This hub carries the two folding blades of a drone's rotor, at up to 2,400 rpm outdoors; 960 are needed a year. It stands on the motor's cap, z = 0, which has a 30 mm pilot 5 mm high, M5 threads at x = ±14, y = ±28, and in the middle a screw with a 13 mm head that reaches z = 13. The blades' eyes, 42 mm across and 14 thick, turn on 14.04 mm pins, pressed into the hub at x = ±45, with a 1 mm washer on each side. The pins have heads 17 mm wide and 3 high below. A 33 x 2.5 mm O-ring under each lower washer gives the fold its friction. A plate above holds the pins' upper ends and takes M5 screws at x = ±14, y = 0. Each blade pulls outward with 7 kN, half of it on the hub, and must fold about 107° each way.

The two pulls oppose each other, so the hub is mainly a straight tie: a bar 44 mm wide and 8 mm thick from pin to pin. Beside a pin hole, and with the O-ring groove's 1.6 mm taken off the whole width, 3,500 / (30 x 6.4) = 18 MPa. I mill it from 7075-T6, as the load returns with every flight and the pins need firm press seats.

A 78 mm disc under the bar spreads the load to the cap; its four screws stand beside the bar, where a key reaches them. The disc is cut away round the pins' heads.

Between the blades a post of 44 x 40 mm rises 16.3 mm: the eye, two washers and 0.3 mm of play, which the O-ring takes up. The post carries the upper plate, clears the shaft's screw with a 15 mm bore, and stops the folded blades by its rounded corners, so no separate stop is needed.

The part in build123d (millimetres):

```python
"""Propeller hub."""

from build123d import *

LOW, HIGH = (Align.CENTER, Align.CENTER, Align.MIN), (Align.CENTER, Align.CENTER, Align.MAX)
BOTH = (-1, 1)
PITCH = {3: 0.5, 4: 0.7, 5: 0.8, 6: 1, 8: 1.25, 10: 1.5, 12: 1.75}
LEAD_IN = 0.5
CLEAR = {3: 3.4, 4: 4.5, 5: 5.5, 6: 6.6, 8: 9, 12: 13}
HUB_PILOT, HUB_PILOT_L, HUB_D, HUB_DISC, HUB_BAR, HUB_W = 30, 5, 78, 6, 14, 44
HUB_SEAT = HUB_PILOT + 0.04
HUB_SCREWS = [(x, y) for x in (-14, 14) for y in (-28, 28)]
PIVOT_X = 45
POST = (44, 40)
POST_RADIUS = 3
POST_BORE = 15
PLATE_SCREW_X = 14
EYE_T = 14
EYE_SLEEVE = 14
WASHER_T = 1
HEAD_ROOM = 19
EYE_PLAY = 0.3  # an O-ring under the lower washer takes it up and sets the blade's friction to about 2 N m
FRICTION_RING, RING_GROOVE = (33, 2.5), (3.4, 1.6)  # bore and cord; width and depth
GAP_H = EYE_T + 2 * WASHER_T + EYE_PLAY


def facing(point, normal):
    """A place whose z axis is the normal of the face there."""
    return Plane(point, z_dir=normal).location


def tapped(d, depth):
    """Blind threads at the current locations, drilled on past the tap."""
    Cylinder(d / 2, depth, align=HIGH, mode=Mode.SUBTRACT)
    Cylinder(core_drill(d) / 2, depth + 3 * PITCH[d], align=HIGH, mode=Mode.SUBTRACT)


def drilled(d, depth):
    Cylinder(d / 2, depth, align=HIGH, mode=Mode.SUBTRACT)


def seat(d, depth, edge=LEAD_IN):
    """A bore with a lead-in."""
    drilled(d, depth)
    Cone(d / 2, d / 2 + edge, edge, align=HIGH, mode=Mode.SUBTRACT)


def core_drill(d):
    return round(d - PITCH[d] + 0.01, 1)


def ring_grooves():
    middle = sum(FRICTION_RING) / 2
    with BuildSketch(Plane.XY.offset(HUB_BAR)) as grooves:
        with Locations(*[(s * PIVOT_X, 0) for s in BOTH]):
            Circle(middle + RING_GROOVE[0] / 2)
            Circle(middle - RING_GROOVE[0] / 2, mode=Mode.SUBTRACT)
    return grooves.sketch


SLEEVE_HOLES = [facing((s * PIVOT_X, 0, HUB_DISC), (0, 0, -1)) for s in BOTH]

with BuildPart() as hub:
    Cylinder(HUB_D / 2, HUB_DISC, align=LOW)
    with BuildSketch(Plane.XY.offset(HUB_DISC)):
        SlotCenterToCenter(2 * PIVOT_X, HUB_W)
    extrude(amount=HUB_BAR - HUB_DISC)
    with BuildSketch(Plane.XY.offset(HUB_BAR)):
        RectangleRounded(*POST, POST_RADIUS)
    extrude(amount=GAP_H)
    extrude(ring_grooves(), amount=-RING_GROOVE[1], mode=Mode.SUBTRACT)
    with Locations(Rot(180, 0, 0)):
        seat(HUB_SEAT, HUB_PILOT_L + 0.5)
    Cylinder(POST_BORE / 2, HUB_BAR + GAP_H, align=LOW, mode=Mode.SUBTRACT)
    with Locations(*[(x, y, HUB_DISC) for x, y in HUB_SCREWS]):
        drilled(CLEAR[5], HUB_DISC)
    with Locations(*SLEEVE_HOLES):
        seat(EYE_SLEEVE, HUB_BAR)
        Cylinder(HEAD_ROOM / 2, HUB_DISC, align=LOW, mode=Mode.SUBTRACT)
    with Locations(*[(s * PLATE_SCREW_X, 0, HUB_BAR + GAP_H) for s in BOTH]):
        tapped(5, 11)

result = hub.part
```
